This 24-tooth pulley takes an HTD 5M belt, 9 mm wide, on the input shaft of a robot's elbow reducer. Distances run outward from the reducer's mounting face. The shaft has an 18 mm shoulder at 12 mm, then is 14 mm in diameter up to its end at 20.2 mm, which is tapped M6. Its 5 mm key has its top 9 mm from the axis. The belt lies from 13 to 22 mm, and the inside of a cover is at 27.8 mm. The reducer goes in with its pulley already on, and the pulley has to pass a 50 mm hole. The partner pulley guides the belt's inner edge. Expect 3.8 Nm at peak and 5,200 rpm, dry and enclosed, and 400 pieces a year.

There is little depth under the cover. A hub for set screws, 8 mm long and outside the teeth, would reach 32.5 mm and hit it. So this pulley has no hub and is only 12.5 mm long. It is clamped against the shaft's shoulder by a screw and washer in the shaft's end.

The washer lies in a recess of 20 mm diameter and 4 mm depth. The recess floor stands 0.3 mm past the shaft's end, so the screw clamps the pulley and not the shaft.

The key carries the torque: 3.8 / 0.007 = 540 N on about 15 mm², or 35 MPa, well within 6061-T6. The single flange is on the outer end and 42 mm across, so it passes the 50 mm hole. The tip diameter is 37.06 mm. The pulley is turned, its grooves are milled, its keyway is broached, and it is anodised.

CAD program (CadQuery, mm):

```python
"""Reducer pulley 3. Its z runs inward to the reducer, from the pulley's outer end, which lies 24.5 mm from the reducer's mounting face."""

from math import acos, atan2, cos, degrees, pi, radians, sin
import cadquery as cq

WASHER_OD = 18  # Wide washer M6

# HTD 5M belt
pitch, pitch_line = 5, 0.57
groove_r, groove_h, tip_r = 1.65, 2.15, 0.5
face, flange_t, rim = 11, 1.5, 2.5

# Pulley 3
teeth, bore, key, key_top, recess = 24, 14, 5, 9, 4
c = 0.3

pulley_l = flange_t + face
tip_d = round(teeth * pitch / pi - 2 * pitch_line, 2)
flange_d = round(tip_d + 2 * rim)
recess_d = WASHER_OD + 2


def polar(r, angle, centre=(0, 0)):
    return centre[0] + r * cos(radians(angle)), centre[1] + r * sin(radians(angle))


def groove_centres():
    """An HTD groove on the x axis is a round bottom between two tip radii: their centres."""
    tip = tip_d / 2
    bottom, crest = tip - groove_h + groove_r, tip - tip_r + 0.02
    angle = degrees(acos((bottom ** 2 + crest ** 2 - (groove_r + tip_r) ** 2) / (2 * bottom * crest)))
    return (bottom, 0), polar(crest, angle)


def groove():
    bottom, crest = groove_centres()
    out, back = degrees(atan2(crest[1], crest[0])), degrees(atan2(-crest[1], bottom[0] - crest[0]))
    flank = [polar(tip_r, angle, crest) for angle in (out, (out + back) / 2, back)]
    other, mouth = [(x, -y) for x, y in flank], (tip_d / 2 + 1, 0)
    return (
        cq.Workplane("XY", origin=(0, 0, flange_t))
        .moveTo(*flank[0])
        .threePointArc(flank[1], flank[2])
        .threePointArc((bottom[0] - groove_r, 0), other[2])
        .threePointArc(other[1], other[0])
        .lineTo(*mouth)
        .close()
        .extrude(face)
    )


outside = [
    (flange_d / 2 - c, 0),
    (flange_d / 2, c),
    (flange_d / 2, flange_t - c),
    (flange_d / 2 - c, flange_t),
    (tip_d / 2, flange_t),
    (tip_d / 2, pulley_l - c),
    (tip_d / 2 - c, pulley_l),
]
inside = [
    (bore / 2 + c, pulley_l),
    (bore / 2, pulley_l - c),
    (bore / 2, recess + c),
    (bore / 2 + c, recess),
    (recess_d / 2, recess),
    (recess_d / 2, c),
    (recess_d / 2 + c, 0),
]
body = cq.Workplane("XZ").polyline(outside + inside).close().revolve(360, (0, 0), (0, 1))

tooth_gap = groove().val()
grooves = cq.Workplane("XY").polarArray(0, 0, 360, teeth).eachpoint(lambda loc: tooth_gap.moved(loc))
keyway = cq.Workplane("XY").box(key_top + 0.3, key, pulley_l, centered=(False, True, False))

result = body.cut(grooves).cut(keyway)
```
